Beside a small oven, a swinging arm clamps a coated fibre, 0.25 to 0.9 mm thick, against a flat top face. The arm's hard foot is about 9 x 8 mm with a hollow middle of 5.8 x 4.8 mm, and stops 0.85 mm above that face. A magnet pulls the arm shut. It sits in a round post of the arm, 6.3 mm across, which reaches down to the face; along the foot's 8 mm, the post's middle is 6.5 mm from the foot's middle, on the side away from the hinge. What goes under the foot must grip the fibre without marking its coating. The heater, regulated at 200 °C, ends about 20 mm away. Each instrument has two arms, so 6,000 pieces are needed a year.

Gripping without marking calls for rubber, and the heater nearby decides which one. EPDM ages quickly above about 150 °C. FKM stands about 200 °C, so it is safe even if the oven's full temperature reached it.

The pad is 1 mm thick in a gap of 0.85 mm. It therefore touches the face 0.15 mm before the arm meets its stop, and grips even the thinnest coating: a 0.25 mm fibre sinks 0.4 mm into it. A 0.9 mm buffer is thicker than the gap and holds the arm off its stop, and the magnet then presses through the pad.

In plan it is 9 x 7 mm, and it is glued flush with the foot's edge nearest the hinge. The foot's full 8 mm does not fit: the magnet's post begins 3.35 mm from the foot's middle and a pad of that size reaches 4 mm, so the two overlap by 0.65 mm. At 7 mm the pad clears the post by about 0.3 mm, and the glue still has about 0.6 mm of rim on that side. One thickness and a plain outline with 1 mm corners let it be cut from sheet on a steel-rule die, which costs little at this number.

The part in FreeCAD (millimetres):

```python
"""Jaw pad."""

import FreeCAD as App
import Part
from FreeCAD import Vector

PAD = (9, 7)  # the foot is 9 x 8; the pad stays clear of the magnet's post
TO_HINGE = 0.5  # from the foot's middle, along y: flush with the foot's edge nearest the hinge

pad = Part.makeBox(*PAD, 1, Vector(-PAD[0] / 2, -PAD[1] / 2 + TO_HINGE, 0))
upright = [e for e in pad.Edges if abs(e.tangentAt(e.FirstParameter).z) > 0.99]
result = pad.makeFillet(1, upright)
Part.show(result)
```
